Between a bolt cutter's handle and its jaw sits a link that can swing out 5 degrees to make up for worn edges. Its datum is a 5 mm rivet through the handle's 8 mm web; the 8 mm jaw tail lies in the same plane on a 7.9 mm bolt at (-45.5, 0.5), with 16.6 mm between bolt head and washer, and reaches 9.8 mm behind that bolt. An M8 adjusting screw at x = -26 must thread through the link and press on the web at y = -0.5, where the web's edge otherwise stands at 0.5, and an M6 lock screw at x = -7.7 pulls a 17 mm washer down on the link at y = 8.3. The jaw loads the tail bolt with 5.2 kN, which puts 9 kN on the adjusting screw; 50,000 a year, for outdoor use.

The link has to hold two 8 mm pieces from both sides and carry a thread across the top, which suits a strip folded to a U. I use 4 mm C45, blanked and folded across the grain, with 8.3 mm inside and 16.3 mm outside, so the tail bolt keeps 0.3 mm of float.

The bridge runs from x = -34 to -18, behind the jaw tail's reach. Its inside stands 5.5 mm above the web's edge, and its 4 mm thickness gives the M8 screw three turns of thread. Beside it the fold fades into flat cheeks.

Bending peaks at the bridge: 5.2 kN x 19.5 mm = 100 N·m. The link is therefore toughened to 30 HRC after folding. Both cheeks are bored after folding too, so that their holes line up.

Under the lock washer the cheeks are crowned to a 15 mm radius. The washer then bears close to the screw's axis at any angle of the link.

CAD program (CadQuery, mm):

```python
"""Link."""

import cadquery as cq

TAIL_X, TAIL_Y = 77.5, 26.5
CENTRE_X = 83
CHEEK_T = 4
SLOT_W = 8.3
FORK_T = SLOT_W + 2 * CHEEK_T
JOINT_HOLE = 8
RIVET_AT = (40, 26)
RIVET_HOLE = 5.1
LINK_TAIL = (TAIL_X - CENTRE_X - RIVET_AT[0], TAIL_Y - RIVET_AT[1])
BRIDGE_FROM, BRIDGE_TO, BRIDGE_TOP = -34, -18, 10
FOLD_Y = BRIDGE_TOP - FORK_T / 2  # the axis of the half-round fold
FOLD_FADE, FOLD_RISE = 4, 8  # beside the bridge the fold fades into the flat cheeks
DIE_ROLL = 0.6  # the blank's rounded edge lies outside
LOCK_X, LOCK_SEAT_Y = -7.7, 8.3
CROWN = (LOCK_X - 0.3, LOCK_SEAT_Y, 15)
CHEEK = [(BRIDGE_FROM - 1, 9, 2), (-54.4, 9.4, 8.7), (-54.4, -8.4, 8.7), (8.2, -8.2, 7.8), (8.2, 7.5, 7.8), CROWN, (BRIDGE_TO, 7, 2)]
LINK = [*CHEEK, (BRIDGE_TO, BRIDGE_TOP + 1, 0), (BRIDGE_FROM + 1, BRIDGE_TOP + 1, 0)]
ADJUST_X = (BRIDGE_FROM + BRIDGE_TO) / 2
ADJUST_M = 8


def blank(corners, thickness):
    """A plate with rounded corners, centred on the XY plane."""
    plate = (
        cq.Workplane("XY", origin=(0, 0, -thickness / 2))
        .polyline([c[:2] for c in corners])
        .close()
        .extrude(thickness)
    )
    for x, y, radius in corners:
        if radius:
            plate = plate.edges("|Z").edges(cq.selectors.NearestToPointSelector((x, y, 0))).fillet(radius)
    return plate


def fold(width):
    """The room inside one face of the folded strip: half round at the bridge, and higher than the cheeks beside it."""
    sections = [
        cq.Workplane("YZ", origin=(x, FOLD_Y + rise - 20, 0)).slot2D(40 + width, width).val()
        for x, rise in ((-60, FOLD_RISE), (BRIDGE_FROM - FOLD_FADE, FOLD_RISE), (BRIDGE_FROM, 0), (BRIDGE_TO, 0), (BRIDGE_TO + FOLD_FADE, FOLD_RISE), (15, FOLD_RISE))
    ]
    return cq.Workplane(obj=cq.Solid.makeLoft(sections, True))


link = (
    blank(LINK, FORK_T)
    .faces("|Z")
    .edges()
    .fillet(DIE_ROLL)
    .intersect(fold(FORK_T))
    .cut(fold(SLOT_W))
)
link = link.cut(cq.Workplane("XY").circle(RIVET_HOLE / 2).extrude(FORK_T, both=True))
link = link.cut(cq.Workplane("XY").moveTo(*LINK_TAIL).circle(JOINT_HOLE / 2).extrude(FORK_T, both=True))
link = link.cut(cq.Workplane("XZ", origin=(ADJUST_X, 0, 0)).circle(ADJUST_M / 2).extrude(-20))

result = link
```
